- **Purpose:** the magnet and pointer of an open demonstration compass, seen across a classroom.
- **Datum:** the vertical pivot axis and the blade's upper face. The rotor hangs from a point 3.7 mm above that face.
- **Hub:** its 4.6 mm shoulder sits on the upper face; its tail fills a 4.0 mm hole on the axis and ends in a 4.6 mm flange below.
- **Balance weight:** 0.128 g, on the north-seeking arm. Its 1.6 mm shoulder must slide at least from 11 to 18 mm off the axis. A 3 mm head runs above, and a 4.5 mm wide spring below touches 5.1 mm either side of the shoulder's axis. They grip a thickness of 0.38 mm with up to 4.3 N.
- **Field:** 20 µT horizontal; vertical from 50 µT down to 30 µT up. The weight must level the needle throughout.
- **Swing:** 5 s at most.
- **Length:** 90 mm or more, turning inside a 120 mm circle.
- **Quantity:** 10,000 a year.

Mass near the tips slows the swing, so the blade is a long rhombus, 100 mm long and 10.3 mm wide at the middle. At an assumed 0.6 T its 210 mm³ give 0.1 A m² and a swing of about 4.2 s.

Tool steel O1, hardened to 56 HRC, holds its magnetism. The blade is pierced and blanked from annealed 0.38 mm strip, then hardened and painted red. The die and the hardening call for rounded corners: 0.7 mm at the tips and 20 mm at the waist. Left sharp, the waist would be 10.5 mm wide; the rounding takes 0.08 mm off each side, which brings the width to 10.3 mm.

The slot is 12 × 1.8 mm, centred 15 mm off the axis. It gives the 1.6 mm shoulder 10.4 mm of travel, from 9.8 to 20.2 mm. The blade's middle sits 0.6 mm toward the plain arm. With the slot, that makes the plain arm 1.99 g mm heavy, which the weight balances at 1.99 / 0.128 = 15.5 mm. The field range needs 11.5 to 17.9 mm, so trim is left both ways.

The model, in FreeCAD:

```python
"""Blade. The origin is on the pivot's axis, in the upper face."""

from math import radians, sin, tan

import FreeCAD as App
import Part
from FreeCAD import Vector

BLADE_L = 100
BLADE_X = 0.6  # from the pivot to its middle: the plain arm offsets the weight in mid-slot, so the trim works both ways
BLADE_TIP_ANGLE = 10.5
BLADE_T = 0.38  # stock strip
BLADE_TIP_R = 0.7
BLADE_WAIST_R = 20
BLADE_HOLE = 4
SLOT_X = -15
SLOT_L = 12
SLOT_W = 1.8
BLADE_CORNER_X = BLADE_L / 2 - BLADE_TIP_R + BLADE_TIP_R / sin(radians(BLADE_TIP_ANGLE / 2))
BLADE_CORNER_Y = BLADE_CORNER_X * tan(radians(BLADE_TIP_ANGLE / 2))

outline = Part.makePolygon([
    Vector(BLADE_X + BLADE_CORNER_X, 0, -BLADE_T),
    Vector(BLADE_X, BLADE_CORNER_Y, -BLADE_T),
    Vector(BLADE_X - BLADE_CORNER_X, 0, -BLADE_T),
    Vector(BLADE_X, -BLADE_CORNER_Y, -BLADE_T),
    Vector(BLADE_X + BLADE_CORNER_X, 0, -BLADE_T),
])
blade = Part.Face(outline).extrude(Vector(0, 0, BLADE_T))

tips = [e for e in blade.Edges if abs(e.CenterOfMass.y) < 1e-4]
blade = blade.makeFillet(BLADE_TIP_R, tips)
waist = [e for e in blade.Edges if abs(e.CenterOfMass.x - BLADE_X) < 1e-4]
blade = blade.makeFillet(BLADE_WAIST_R, waist)

hole = Part.makeCylinder(BLADE_HOLE / 2, BLADE_T, Vector(0, 0, -BLADE_T))

r = SLOT_W / 2
x1 = SLOT_X - SLOT_L / 2 + r
x2 = SLOT_X + SLOT_L / 2 - r
slot_outline = Part.Wire([
    Part.LineSegment(Vector(x1, -r, -BLADE_T), Vector(x2, -r, -BLADE_T)).toShape(),
    Part.Arc(Vector(x2, -r, -BLADE_T), Vector(x2 + r, 0, -BLADE_T), Vector(x2, r, -BLADE_T)).toShape(),
    Part.LineSegment(Vector(x2, r, -BLADE_T), Vector(x1, r, -BLADE_T)).toShape(),
    Part.Arc(Vector(x1, r, -BLADE_T), Vector(x1 - r, 0, -BLADE_T), Vector(x1, -r, -BLADE_T)).toShape(),
])
slot = Part.Face(slot_outline).extrude(Vector(0, 0, BLADE_T))

blade = blade.cut(hole).cut(slot)

result = blade
Part.show(result)
```
